An indoor delivery robot, 70 kg laden, can be pushed over sideways. Four of these feet under its base plate catch it, then slide until it falls back.

- Datum: a 4.2 mm screw hole in the 5 mm steel base plate, whose underside is 34 mm above the floor. A plain 8.5 mm hole lies 12 mm from it, toward the driven wheel.
- The foot hangs 7 mm clear of the floor and must ride over 12 mm sills met from either end.
- Load: 500 N upward, with 225 N of drag along the travel.
- Room from the datum: 11 mm outward, 14 inward, 18 toward the castor, 18 toward the wheel, where the head of an M6 screw stands under the plate at the rear pair.
- It is a wearing part, replaced with the robot's base covers off.
- 8,000 a year.

It has to slide, take knocks and be cheap to replace, so I mould it in PA6. The block is 20 x 34 mm and 27 high, which puts the sole 7 mm off the floor. Both ends of the sole rise at 40 degrees to 17 mm above the floor, so a 12 mm sill meets a ramp and not a wall.

A solid block would sink as it cools, so it is a box with 3 mm walls, open at the top against the plate. An 8 mm peg stands 4 mm up into the plain hole and takes the drag: 225 N on about 34 mm² is 7 MPa. The screw therefore only holds the skid up. It comes down through the plate into a 7 mm boss with a 2.8 mm pilot, 12 deep. Boss and peg are both cored, the boss from below and the peg from above, to keep their walls thin.

The model, in build123d:

```python
"""Side skid."""

import math
from build123d import *

UP = (0, 0, 1)
DOWN = (0, 0, -1)
REAR = (0, 1, 0)
RIGHT = (1, 0, 0)
UNDER = (Align.CENTER, Align.CENTER, Align.MAX)
SIDES = (-1, 1)
PILOT = {2.9: 2.3, 3.5: 2.8}  # holes for thread-forming screws


def tan(degrees):
    return math.tan(math.radians(degrees))


WALL = 3
DRAFT = 1
DEEP_DRAFT = 0.6
INSIDE_R = WALL / 2
PLATE_Z = 34
SKID_Z, SKID_TIP_Z, SKID_RAMP = 7, 17, 40  # the heights of the sole and of the ramps' upper ends, and the ramps' angle
SIDE_SKID = (20, 34)
SKID_BOSS_D = 7
SKID_PILOT_DEEP = 12
SKID_PEG_D = 8
SKID_CORE_D = 4
SKID_PEG_H = 4
SIDE_SKID_SCREWS = [(0, 0)]
SIDE_SKID_PEGS = [(0, 12)]
EDGE = 0.5


def at(point, way=UP, across=None):
    """A place whose z points along way."""
    return Plane(point, x_dir=across or (REAR if way[0] else RIGHT), z_dir=way).location


def bosses(places, d, length):
    """Drafted posts, d across at their free ends, which lie at the places and face along their z."""
    with BuildPart() as posts:
        with Locations(*places):
            Cone(d / 2 + length * tan(DEEP_DRAFT), d / 2, length, align=UNDER)
    return posts.part


def pilots(places, screw, deep):
    """Drafted holes for thread-forming screws."""
    with BuildPart() as pins:
        with Locations(*places):
            Cone(PILOT[screw] / 2 - deep * tan(DEEP_DRAFT), PILOT[screw] / 2, deep, align=UNDER)
    return pins.part


def skid_ramps(long, inset):
    return [Plane((0, end * long / 2, SKID_TIP_Z - PLATE_Z), z_dir=(0, -end * tan(SKID_RAMP), 1)).offset(inset) for end in SIDES]


def runner(wide, long, inset=0):
    """Hangs from z = 0, with a ramp at each end of its sole."""
    with BuildPart() as hull:
        with BuildSketch():
            Rectangle(wide - 2 * inset, long - 2 * inset)
        extrude(amount=SKID_Z + inset - PLATE_Z, taper=DRAFT)
        for ramp in skid_ramps(long, inset):
            split(bisect_by=ramp, keep=Keep.TOP)
        fillet(hull.edges() - hull.edges().group_by(Axis.Z)[-1], INSIDE_R)
    return hull.part


def skid_hollows(size, cells):
    """The room inside the walls; with one cell it is a single pocket without ribs."""
    pitch = (size[0] - WALL) / cells
    pocket = runner(pitch + WALL, size[1], WALL)
    with BuildPart() as hollows:
        with GridLocations(pitch, 1, cells, 1):
            add(pocket)
    return hollows.part


def skid_bores(size, screws, pegs):
    """The screws' pilot holes, and the pegs' bores, which reach down to the sole."""
    deep = PLATE_Z - SKID_Z - WALL
    with BuildPart() as pins:
        add(pilots([at((x, y, 0)) for x, y in screws], 3.5, SKID_PILOT_DEEP))
        add(bosses([at((x, y, -deep), DOWN) for x, y in pegs], SKID_CORE_D, deep + SKID_PEG_H))
        for ramp in skid_ramps(size[1], WALL):
            split(bisect_by=ramp, keep=Keep.TOP)
    return pins.part


def sole_bores(screws):
    """They core a skid's bosses from below."""
    return bosses([at((x, y, -SKID_PILOT_DEEP - WALL)) for x, y in screws], SKID_CORE_D, PLATE_Z)


size = SIDE_SKID
cells = 1
screws = SIDE_SKID_SCREWS
pegs = SIDE_SKID_PEGS

with BuildPart() as shoe:
    add(runner(*size))
    add(skid_hollows(size, cells), mode=Mode.SUBTRACT)
    with BuildPart(mode=Mode.PRIVATE) as posts:
        for points, d, top in ((screws, SKID_BOSS_D, 0), (pegs, SKID_PEG_D, SKID_PEG_H)):
            add(bosses([at((x, y, top)) for x, y in points], d, top + PLATE_Z - SKID_Z - WALL / 2))
        for ramp in skid_ramps(size[1], WALL / 2):
            split(bisect_by=ramp, keep=Keep.TOP)
    add(posts.part)
    chamfer(shoe.edges().group_by(Axis.Z)[-1], EDGE)
    add(skid_bores(size, screws, pegs), mode=Mode.SUBTRACT)
    add(sole_bores(screws), mode=Mode.SUBTRACT)

result = shoe.part
```
